Everything in an 80 kg indoor robot stands on this plate, 68 mm above the floor. Origin at its centre, x along the axle, front at -y.

Screwed through from below: M8 posts (±100,±80), (±124,-142); M6 suspension pivots (±126,88), (±160,88), about 215 N a pair; M6 rods (±143,-58); M5 bumper supports (0,-208), (0,-110), (±122,-182), (±33,-106), (±117,-106).

Screwed on from one side only: M5 caster bridge, x 0 and ±103, y -182 and -148; M5 battery parts (±65,0), (±65,90), (±28,187.8); M4 charging block (±12,219); M3 sensor (±14,198); M4 shell blocks, radius 222, at 0, ±61, ±119, ±164° from the front.

Wheels 165 x 44 turn at x ±195; their axle clamps reach through, 42 long, axles ending at x ±129. Caster plates 60 square pass at (±59,-165); rear casters sweep 82 mm circles at (±94,140). Cables pass 16 mm grommets at (±62,195). The shell's inside radius is 237. Floors get mopped. 300 a year.

The plate has to tie many parts together in one plane and take screws that are driven from one side only. Mild steel 5 mm thick gives an M5 screw a full diameter of thread, so those holes are tapped straight into it. One laser program cuts the outline and the clearance holes and marks the centres of the 23 tapped ones, which keeps all the positions true to each other. Those are then drilled 4.2, 3.3 and 2.5 mm for M5, M4 and M3 and tapped on a drill press, and zinc plating guards against mop water.

The outline is a circle of 232 mm radius, 5 mm inside the shell. The notches stay 5 mm clear of each wheel's inner side. A deeper step lets the axle clamp through, with 8 mm free at each end of it and 15 mm beyond the axle's end. The front casters pass through 64 mm square windows, 2 mm clear all round, so they can be taken off from below. The rear ones get round 92 mm windows, 5 mm outside their sweep. Each pivot stands only about 44 mm from a post, so its load bends the plate over a short lever.

The part in build123d (millimetres):

```python
"""Bottom plate."""

import math
from build123d import *

CLEAR = {3: 3.4, 4: 4.5, 5: 5.5, 6: 6.6, 8: 9}  # ISO 273 medium
BUMPER_TRAVEL = 6
PLATE_T = 5
PLATE_R = 232
LOWER_POSTS, LOWER_POST_D = [(x, y) for x in (-100, 100) for y in (-80, 80)], 20
CHIN_BLOCK_ANGLES = (-61, 0, 61, 119, 164, 196, 241)  # three in the front shell, four in the rear one
WHEEL_D, WHEEL_W, TRACK = 165, 44, 390  # 6.5 inch hub motor
AXLE_END = 66
ARM_X = 143
PIVOT_Y = 88
CLEVIS_SCREW_X = 17
CLAMP_L = 42
ROD_Y = -58
FRONT_CASTER, REAR_CASTER = (59, -165), (94, 140)  # as far out as their wheels can swing inside the chin, with the arms on their stops
CASTER_WINDOW, REAR_CASTER_WINDOW = 64, 92  # square and round, in the bottom plate
BRIDGE_SCREW_X = 103
BRIDGE_SCREW_PITCH = 34
SLIDE_BACK = -158
GUIDES = [(0, -208), (0, -110), (-122, -182), (122, -182)]
STOP_POSTS = [(x, SLIDE_BACK + BUMPER_TRAVEL + LOWER_POST_D / 2) for x in (-124, 124)]  # steel, held by plate and deck: they take the blow
SEAT_X = 75
SEAT_Y = (-128, -97)
SEAT_POST_X = 42
BATTERY = (100, 250, 86)
BATTERY_Y = 45
PAD_T = 4
BATTERY_SCREWS = [(x, BATTERY_Y + y) for x in (-65, 65) for y in (-45, 45)]
BATTERY_STOP_SCREW = (28, 15)
CONTACT_Y = 219
CONTACT_SCREW_X = 12
CONTACT_PORT = (62, 195)
PLATE_PORT_D = 16
CLIFF_Y = 198
CLIFF_PITCH = 28
CASTERS = [(side * x, y) for x, y in (FRONT_CASTER, REAR_CASTER) for side in (-1, 1)]
BATTERY_END = BATTERY_Y + BATTERY[1] / 2


def sin(degrees):
    return math.sin(math.radians(degrees))


def cos(degrees):
    return math.cos(math.radians(degrees))


def round_base(radius, angle):
    """A point in plan, at an angle from straight ahead."""
    return radius * sin(angle), -radius * cos(angle)


CHIN_SCREW_R = 222
BRIDGE_SCREWS = [(x, FRONT_CASTER[1] + side * BRIDGE_SCREW_PITCH / 2) for x in (-BRIDGE_SCREW_X, 0, BRIDGE_SCREW_X) for side in (-1, 1)]
CLEVIS_SCREWS = [(side * ARM_X + x, PIVOT_Y) for side in (1, -1) for x in (-CLEVIS_SCREW_X, CLEVIS_SCREW_X)]
RODS = [(ARM_X, ROD_Y), (-ARM_X, ROD_Y)]
SEAT_POST_Y = SEAT_Y[1] - 9
SEAT_POSTS = [(side * SEAT_X + x, SEAT_POST_Y) for side in (1, -1) for x in (-SEAT_POST_X, SEAT_POST_X)]
CONTACT_SCREWS = [(-CONTACT_SCREW_X, CONTACT_Y), (CONTACT_SCREW_X, CONTACT_Y)]
CLIFF_HOLES = [(-CLIFF_PITCH / 2, 0), (CLIFF_PITCH / 2, 0)]
CLIFF_SCREWS = [(x, CLIFF_Y) for x, _ in CLIFF_HOLES]
PLATE_PORTS = [(-CONTACT_PORT[0], CONTACT_PORT[1]), CONTACT_PORT]
PAD_ROOM = 0.7 * PAD_T
BATTERY_STOP_HOLES = [(side * BATTERY_STOP_SCREW[0], BATTERY_STOP_SCREW[1]) for side in (-1, 1)]
BATTERY_STOP_SCREWS = [(x, BATTERY_END + PAD_ROOM + y) for x, y in BATTERY_STOP_HOLES]
PLATE_THREADS = {5: BRIDGE_SCREWS + BATTERY_SCREWS + BATTERY_STOP_SCREWS, 4: CONTACT_SCREWS + [round_base(CHIN_SCREW_R, angle) for angle in CHIN_BLOCK_ANGLES], 3: CLIFF_SCREWS}


def pierced(outline, thickness, holes):
    """A plate with holes given as (diameter, points). A hole of a screw's own size is tapped."""
    with BuildPart() as plate:
        with BuildSketch():
            add(outline)
            for diameter, points in holes:
                with Locations(*points):
                    Circle(diameter / 2, mode=Mode.SUBTRACT)
        extrude(amount=thickness)
    return plate.part


wheel_x, wheel_y = TRACK / 2 - WHEEL_W / 2 - 5, WHEEL_D / 2 + 7
with BuildSketch() as outline:
    Circle(PLATE_R)
    for side in (-1, 1):
        with Locations((side * (wheel_x + 50), 0)):
            Rectangle(100, 2 * wheel_y, mode=Mode.SUBTRACT)
        with Locations((side * wheel_x, 0)):
            Rectangle(2 * (wheel_x - TRACK / 2 + AXLE_END + 15), CLAMP_L + 16, mode=Mode.SUBTRACT)
    fillet(outline.vertices().filter_by(lambda v: abs(v.Y) > 1), 5)
    with Locations(*CASTERS[:2]):  # the casters come off through these
        RectangleRounded(CASTER_WINDOW, CASTER_WINDOW, 8, mode=Mode.SUBTRACT)

result = pierced(outline.sketch, PLATE_T, [
    (REAR_CASTER_WINDOW, CASTERS[2:]), (CLEAR[8], LOWER_POSTS + STOP_POSTS), (CLEAR[6], CLEVIS_SCREWS + RODS), (CLEAR[5], GUIDES + SEAT_POSTS),
    (PLATE_PORT_D, PLATE_PORTS), *PLATE_THREADS.items()])
```
